An electrician lifts a steel cover 15 mm off its hooks and then pulls it forward. Give that cover a handle for one or two hands. Lifting takes up to 60 N. The cover is flat and 408 wide, with two 5.5 holes 140 apart, level and centred, open from behind through 1.5 mm of sheet. Measured from the line of those holes, a warning plate begins 15 above and a ventilation grille 57 below; keep clear of both. Don't stand out more than 50, or the handle passes the doors above. It is used indoors, about twice a year, perhaps with gloves on. We build 1200 a year.

Lifting comes first, so the fingers should push up against something close to the screws. The handle is a hood, open below and toward the cover: fingers go up behind a 3 mm apron and press on the roof. The pocket is 23 deep, and about 130 wide between the screw ribs. Below the ribs it widens to about 199, room for two hands. The same apron takes the forward pull.

Outside it is 280 wide, 50 high and stands out 37. Its top lies 14 above the screws, 1 under the warning plate, and its foot 21 above the grille.

At 1200 a year a mould pays, and ABS is tough enough: 60 N is 30 N a screw. Tapping screws from behind cut into 3.8 holes, 19 deep, so none shows. The ribs round them are cored, because solid ones would leave sink marks on the visible top. Walls are about 3, with 1° of draft. The ends taper and have no apron.

CAD program (CadQuery, mm):

```python
"""Cover handle. A visor over a finger pocket, which is open below and toward the cover.
y runs up, and is 0 at the handle's top edge, 14 above the line of the screws; z runs out from the face of the cover."""

from math import radians, sin, tan
import cadquery as cq

PILOT = 3.8
HANDLE_SCREWS = [(-70, -14), (70, -14)]
MOULDED, DRAFT = 3, 1  # wall and draft of the mouldings
HANDLE_HALF, HANDLE_CORNER, VISOR, GRIP_HALF, GRIP_LOW, GRIP_OUT, HANDLE_PILOT = 140, 3, ((0, 14), (-30, 37)), 102, -50, 26, 19


def outline(workplane, *corners):
    """A polygon; a corner (u, v, radius) is rounded."""
    points = [cq.Vector(*c[:2]) for c in corners]
    for k, corner in enumerate(corners):
        here = start = points[k]
        if len(corner) == 3:
            a, b = (points[k - 1] - here).normalized(), (points[(k + 1) % len(points)] - here).normalized()
            half = a.getAngle(b) / 2
            run = corner[2] / tan(half)
            start, end = here + a * run, here + b * run
            middle = here + (a + b).normalized() * (corner[2] / sin(half) - corner[2])
        workplane = workplane.lineTo(start.x, start.y) if k else workplane.moveTo(start.x, start.y)
        if len(corner) == 3:
            workplane = workplane.threePointArc((middle.x, middle.y), (end.x, end.y))
    return workplane.close()


def profile(*corners):
    """A (y, z) outline, extruded over the whole length of the handle."""
    return outline(cq.Workplane("YZ", origin=(-HANDLE_HALF, 0, 0)), *corners).extrude(2 * HANDLE_HALF)


def plan(height, *corners):
    """An (x, y) outline, extruded up from z = 0."""
    return outline(cq.Workplane("XY"), *corners).extrude(height)


(knee, tip), slope = VISOR, tan(radians(DRAFT))
roof, lean, apron = -MOULDED - 0.5, -GRIP_LOW * slope, GRIP_OUT - MOULDED
pocket = profile((roof, 0), (roof - 0.2, 12.3, 1), (-17, apron - 0.5, 1), (GRIP_LOW, apron), (GRIP_LOW, 0))

handle = profile((0, 0), (*knee, 4), (*tip, 1), (-32, 34, 1), (-21.5, GRIP_OUT), (GRIP_LOW, GRIP_OUT - 0.4, 1), (GRIP_LOW, 0))

# the pocket, with two ribs for the screws
hollow = pocket
for x in (-GRIP_HALF + MOULDED / 2, GRIP_HALF - MOULDED / 2):
    hollow = hollow.cut(plan(GRIP_OUT, (x - 1 - lean, 0), (x - 1, GRIP_LOW), (x + 1, GRIP_LOW), (x + 1 + lean, 0)))
for x, y in HANDLE_SCREWS:
    hollow = hollow.cut(plan(GRIP_OUT, (x - 5, 0), (x - 4.7, y - 4.7, 4.5), (x + 4.7, y - 4.7, 4.5), (x + 5, 0)))
handle = handle.cut(hollow)

# the wings have no apron
below = profile((-10, 17.1), (-21.5, GRIP_OUT), (GRIP_LOW, GRIP_OUT), (GRIP_LOW, 17.1))
for side in (-1, 1):
    end = [(GRIP_HALF - 0.5 + lean, 0), (GRIP_HALF - 0.5, GRIP_LOW), (HANDLE_HALF, GRIP_LOW), (HANDLE_HALF, 0)]
    handle = handle.cut(below.intersect(plan(GRIP_OUT, *[(side * x, y) for x, y in end])))

wing = [(HANDLE_HALF, 0, HANDLE_CORNER), (HANDLE_HALF - 0.5, -14, 4), (118, -33), (118, GRIP_LOW)]
handle = handle.intersect(plan(40, *[(-x, *rest) for x, *rest in wing], *wing[::-1]))
handle = handle.cut(cq.Workplane("XY").pushPoints(HANDLE_SCREWS).circle(PILOT / 2).extrude(HANDLE_PILOT))

# the ribs are cored
cores = cq.Workplane("XY").pushPoints([(x, y / 2) for x, y in HANDLE_SCREWS]).rect(5, 6).extrude(apron, taper=DRAFT)
handle = handle.cut(cores.intersect(pocket))

result = handle
```
